A 20 kg spool of welding wire rides on a robot's turret, beside a motor, and needs a support that holds it above the motor. The turret offers a vertical pad with three M8 threads in a level row, 24 mm apart, and the pad ends 17 mm above them; from the middle thread, the spool's M12 spindle lies 277 mm up and 2 mm back, and the spool's middle is 65 mm out from the support's outer face. A wire guide is clamped behind the support by the same spindle, and needs an M6 thread 30 mm below it to stop it turning. Besides 200 N of weight, fast swings put 100 N outward and 110 N fore and aft on the spool. Yearly need: 400.

A flat upright plate is enough: screws at the foot, spindle at the top, no bend and no weld. It is laser-cut from S235, its edges are broken on the mill, and it is powder-coated.

Bending is worst across the screw holes, since both loads pull the plate away from the pad above them. Weight gives 200 × 0.069 = 14 N m and the outward pull 100 × 0.277 = 28 N m. On the 52 × 7.94 mm that the three holes leave, that is 76 MPa, which is low for this steel.

Stiffness sets the thickness. In 6.35 mm plate the spool would sway almost twice as far, since (7.94/6.35)³ = 1.95. The thicker plate also gives the guide's M6 screw nearly 8 mm of thread, so no nut is needed.

The plate tapers from 80 mm at the foot to 64 mm at the top, as the bending moment falls. It ends 32 mm above the spindle, with a 30 mm corner radius.

The model, in OpenSCAD:

```openscad
// Spool bracket. x points forward, y up and z toward the pad. The outer face is z = 0, and the pad's middle thread is at x = -68, y = 178.

$fn = 96;
eps = 0.01;

CLEAR_M8 = 9;

SPOOL_HOLES = [for (x = [-92, -68, -44]) [x, 178]];
SPOOL_AT = [-70, 455];
SPOOL_T = 7.94;
SPINDLE_D = 12.5;
GUIDE_LEAN = 60;
GUIDE_SPINDLE = [-148, -80];
GUIDE_PIN = [-163, -106];
GUIDE_THREAD_D = 6;

// x, y, corner radius
SPOOL_PLAN = [[-108, 164, 8], [-28, 164, 8], [-38, 487, 30], [-102, 487, 30]];

function turned(p, angle, about = [0, 0]) =
    about + [p.x * cos(angle) - p.y * sin(angle), p.x * sin(angle) + p.y * cos(angle)];

function by_guide(p) =
    turned([p.x - GUIDE_SPINDLE.x, GUIDE_SPINDLE.y - p.y], 90 + GUIDE_LEAN, SPOOL_AT);

function xy(p) = [p.x, p.y];
function unit(v) = v / norm(v);

// The arc that rounds corner p, between its neighbours in a counterclockwise outline.
function corner(before, p, after, steps = $fn / 4) =
    let (
        a = unit(xy(before) - xy(p)),
        b = unit(xy(after) - xy(p)),
        r = p[2],
        centre = xy(p) + (a + b) * r / abs(a.x * b.y - a.y * b.x),
        start = atan2(a.x, -a.y),
        turn = 180 - acos(a * b)
    )
    [for (i = [0 : steps])
        centre + r * [cos(start + turn * i / steps), sin(start + turn * i / steps)]];

// A convex outline through (x, y, corner radius), counterclockwise.
module outline(points) {
    n = len(points);
    polygon([
        for (i = [0 : n - 1])
            each corner(points[(i + n - 1) % n], points[i], points[(i + 1) % n])
    ]);
}

module hole(at, d) {
    translate([at.x, at.y, -eps])
        cylinder(d = d, h = SPOOL_T + 2 * eps);
}

difference() {
    linear_extrude(SPOOL_T)
        outline(SPOOL_PLAN);

    // foot screws
    for (p = SPOOL_HOLES)
        hole(p, CLEAR_M8);

    // spindle hole
    hole(SPOOL_AT, SPINDLE_D);

    // guide thread
    hole(by_guide(GUIDE_PIN), GUIDE_THREAD_D);
}
```
